A sprocket hub turns on a fixed 17 mm axle, and something has to stop its bearing from creeping inboard. The axle's end is screwed hard against a flat bar; call that face zero. The bearing's inner ring begins 7.5 mm from it and stands still with the axle. That ring is 21.2 mm across; everything outside it turns.

Your part fills the space between bar and ring. Tightening the axle's screw must clamp the axle only, never the bearing. When the robot turns on the spot, side drag can push the hub inboard with about 430 N. Grit gets in here. We build 16 a year.

A plain ring does this, if it is slightly too short for its gap. At 7.3 mm long in 7.5 it leaves 0.2 mm of play, so the screw draws the axle onto the bar and puts no force through the bearing. If the hub creeps, it stops after those 0.2 mm.

The outside is 21 mm, just inside the inner ring's edge, so it never rubs on the turning seal. The bore is 17.2, a free slide over the axle. All edges have 0.5 mm chamfers, which leaves a flat of 18.2 to 20 mm across, or 54 mm². Under 430 N that carries 8 MPa, easy for 6061. It is turned from bar and faced in a second set-up, since its length is the one size that counts.

CAD program (FreeCAD, mm):

```python
"""End sleeve. z runs outward from the middle of the robot: the bar's face lies at z = 188.5 and the bearing's inner ring begins at 196."""

import FreeCAD as App
import Part
from FreeCAD import Vector

BEARINGS = {"6903": (17, 30, 7)}  # ISO 15
EDGE = 0.5  # lead-in chamfer of turned pieces
INNER_Z = 180.5
BAR_T = 8
END_HUB_IN, END_PLAY = 196, 0.2
INNER_FACE = INNER_Z + BAR_T
END_BORE = BEARINGS["6903"][0]


def revolved(points):
    """A solid of revolution about z from (radius, z) points."""
    corners = [Vector(r, 0, z) for r, z in points]
    profile = Part.Face(Part.makePolygon(corners + corners[:1]))
    return profile.revolve(Vector(0, 0, 0), Vector(0, 0, 1), 360)


# the screws clamp the axle, not its bearings
z0, z1 = INNER_FACE + END_PLAY, END_HUB_IN
outside, inside = (END_BORE + 4) / 2, (END_BORE + 0.2) / 2

piece = revolved([
    (outside - EDGE, z0),
    (outside, z0 + EDGE),
    (outside, z1 - EDGE),
    (outside - EDGE, z1),
    (inside + EDGE, z1),
    (inside, z1 - EDGE),
    (inside, z0 + EDGE),
    (inside + EDGE, z0),
])

result = piece
Part.show(result)
```
